- Underside of a drone's arm. It shuts in the motor, gear, lamp and leads. Datum: the arm's pivot axis, x outward, z from the ground.
- Meets the arm at z 10.7, from x 11.8 to the tip. The arm has four six-sided holes, 1.0 mm across flats, at x 13.2 and 23.4, y ±4.3, and takes a 1.2 x 4 screw at x 43.6.
- Motor can: 6 x 17 mm, axis z 11.4, front face x 29.6, with a 3.4 mm pinion beyond it.
- Rotor axis x 37: bush 3.5 x 1.5 mm from z 7.1; gear 9.3 mm across, underside z 8.75, dropping 0.15 mm.
- Lamp stands at x 8.8, z 9.4, over an opening in the arm's underside (z 8.7), 5.96 mm wide from x 4.2 to 11.8, which must be closed. Inward of it, a slot 2.4 mm wide in the arm's barrel, open down to z 3.7, must be closed, clear of a post 2.6 mm in radius.
- Outside the barrel, keep above z 5.5. Drops from 1 m.
- 400,000 a year.

Four pegs and one screw hold this cover. The round pegs are 1.09 mm across and crush on the flats of 1.0 mm holes, which grips without tight tolerances. The screw sits at the tip, next to the gear, where the halves must not part. Its head seats at z 9.15, which leaves 2.4 mm of thread in the arm.

It is moulded in nylon with a skin of about 0.6 mm. Between the recess for the screw's head and the gear room it thins to 0.22 mm, on a spot about 1 mm wide; look there for a hole in the first mouldings. The motor lies in a half-round cradle with two ribs that squeeze it by 0.045 mm. Under the rotor a boss reaches down to z 6.4 and holds the lower bush, and the floor round it clears the gear even when it drops.

Toward the pivot a tongue 0.7 mm thick carries the lamp. It ends in a small plate turned down into the barrel's slot, 0.15 mm clear of the post, which keeps the leads in.

The part in CadQuery (millimetres):

```python
"""Arm cover."""

import math

import cadquery as cq

DRAFT = 0.6
SKIN = 0.62  # nylon arms
REACH = 37
SEAT_Z = 3.7
BORE_R = 2.5
ARM_HALF = 3.9
FLANGE_Z0 = 8.9
SEAM_Z = 10.7
AXIS_Z = 11.4
MOTOR_R, MOTOR_L, MOTOR_X = 3, 17, 29.6  # 6 x 17 coreless can; x of its front face
SEAT_R = MOTOR_R + 0.03
HUMP_R, NOSE_R = SEAT_R + SKIN, 2.85
POD_R = 5.55
POD_Z0 = 7.8
NECK_R = 2.3
BOSS_Z = 6.4
LUG_XS, LUG_Y, LUG_R, PEG_R = (13.2, 23.4), 4.3, 1.15, 0.5
TIP_X, TIP_Z = 43.6, 9.15
COVER_X = 11.8  # where the cover's seam begins
GRIP_XS = (14.6, 23.5)  # ribs that squeeze the motor
LAMP_Z = 9.4
CROWN_Z = 8.75
CROWN_HUB_Z = 13.1
END_FLOAT = 0.15  # of the crown gear between its bushes; the teeth stay in mesh at both ends of it
BUSH_R = 1.75
BUSH_L = 1.5
BUSH_ZS = (CROWN_Z - END_FLOAT - BUSH_L, CROWN_HUB_Z)


def turned(*profile):
    """A solid about z, from (radius, height) corners."""
    return cq.Workplane("XZ").polyline(profile).close().revolve(360, (0, 0, 0), (0, 1, 0))


def block(x0, x1, y0, y1, z0, z1):
    """A box with those sides."""
    return cq.Workplane().box(x1 - x0, y1 - y0, z1 - z0, centered=False).translate((x0, y0, z0))


def along_motor(radius, x0, x1):
    """A cylinder on the motor's axis."""
    return cq.Workplane("YZ", origin=(x0, 0, AXIS_Z)).circle(radius).extrude(x1 - x0)


def arm_plan(start, z):
    """The arm's outline from x = start: straight, then flaring into the gear pod."""
    turn, flare = math.radians(106), math.radians(16)
    meet_x, meet_y = REACH + POD_R * math.cos(turn), POD_R * math.sin(turn)
    return (
        cq.Workplane(origin=(0, 0, z))
        .moveTo(start, -ARM_HALF)
        .lineTo(start, ARM_HALF)
        .lineTo(25, ARM_HALF)
        .spline(
            [(25, ARM_HALF), (meet_x, meet_y)],
            tangents=[(1, 0), (math.cos(flare), math.sin(flare))],
        )
        .threePointArc((REACH + POD_R, 0), (meet_x, -meet_y))
        .spline(
            [(meet_x, -meet_y), (25, -ARM_HALF)],
            tangents=[(-math.cos(flare), math.sin(flare)), (-1, 0)],
        )
        .close()
    )


LUGS = [(x, side * LUG_Y) for x in LUG_XS for side in (-1, 1)]


def motor_seat(start):
    """Radius, start and end of each stretch of the motor's seat: two ribs squeeze the can."""
    xs = [start, *(x + step for x in GRIP_XS for step in (0, 0.8)), MOTOR_X]
    return [(MOTOR_R - 0.045 if k % 2 else SEAT_R, x0, x1) for k, (x0, x1) in enumerate(zip(xs, xs[1:]))]


cover = (
    along_motor(HUMP_R, COVER_X + 0.1, MOTOR_X + SKIN)
    .union(along_motor(NOSE_R, MOTOR_X, REACH - 3))
    .cut(block(0, REACH + 5, -10, 10, FLANGE_Z0 + 0.4, 20))
    .union(arm_plan(COVER_X + 0.1, FLANGE_Z0).extrude(SEAM_Z - FLANGE_Z0))
)
boss = turned(
    (0, BOSS_Z),
    (NECK_R - 0.2, BOSS_Z),
    (NECK_R, BOSS_Z + 0.3),
    (NECK_R + 0.03, POD_Z0),
    (POD_R - 0.6, POD_Z0),
    (POD_R - 0.1, FLANGE_Z0),
    (0, FLANGE_Z0),
)
cover = cover.union(boss.translate((REACH, 0, 0)))

# Lugs with pegs, and the lug for the screw
flange = cq.Workplane(origin=(0, 0, FLANGE_Z0))
cover = cover.union(flange.pushPoints(LUGS).circle(LUG_R).extrude(SEAM_Z - FLANGE_Z0))
cover = cover.union(
    flange.center(TIP_X - 1, 0)
    .slot2D(2 + 2 * LUG_R + 0.5, 2 * LUG_R + 0.5)
    .extrude(SEAM_Z - FLANGE_Z0)
)
peg = turned(
    (0, SEAM_Z),
    (PEG_R + 0.045, SEAM_Z),
    (PEG_R + 0.045, SEAM_Z + 1.1),
    (PEG_R - 0.15, SEAM_Z + 1.4),
    (0, SEAM_Z + 1.4),
)
for x, y in LUGS:
    cover = cover.union(peg.translate((x, y, 0)))

# Tongue that closes the root and carries the lamp
cover = cover.union(block(4.25, COVER_X + 0.2, 0.1 - SEAT_R, SEAT_R - 0.1, LAMP_Z - 0.7, LAMP_Z))
cover = cover.union(block(BORE_R + 0.25, 4.3, -1.05, 1.05, LAMP_Z - 0.7, LAMP_Z))
drop = LAMP_Z - 0.7 - (SEAT_Z + 0.3)
inset = drop * math.tan(math.radians(DRAFT))
cover = cover.union(
    cq.Workplane(origin=(BORE_R + 0.625, 0, SEAT_Z + 0.3))
    .rect(0.75 - 2 * inset, 2.1 - 2 * inset)
    .workplane(offset=drop)
    .rect(0.75, 2.1)
    .loft()
)

# Motor cradle, pinion trough, gear room and bush seat
for radius, x0, x1 in motor_seat(MOTOR_X - MOTOR_L - 0.08):
    cover = cover.cut(along_motor(radius, x0, x1))
cover = cover.cut(block(COVER_X, MOTOR_X - MOTOR_L, -2.2, 2.2, LAMP_Z + 0.3, SEAM_Z))
cover = cover.cut(along_motor(NOSE_R - 0.65, MOTOR_X, REACH - 3))
gear_room = turned(
    (0, BUSH_ZS[0]),
    (BUSH_R - 0.03, BUSH_ZS[0]),
    (BUSH_R - 0.03, POD_Z0 + 0.35),
    (BUSH_R + 0.25, POD_Z0 + SKIN),
    (POD_R - 1, POD_Z0 + SKIN),
    (POD_R - SKIN, FLANGE_Z0),
    (POD_R - SKIN, SEAM_Z),
    (0, SEAM_Z),
)
cover = cover.cut(gear_room.translate((REACH, 0, 0)))
cover = cover.cut(cq.Workplane(origin=(TIP_X, 0, SEAM_Z - 2)).circle(0.7).extrude(4))
cover = cover.cut(cq.Workplane(origin=(TIP_X, 0, TIP_Z)).circle(LUG_R + 0.3).extrude(-1))

result = cover
```
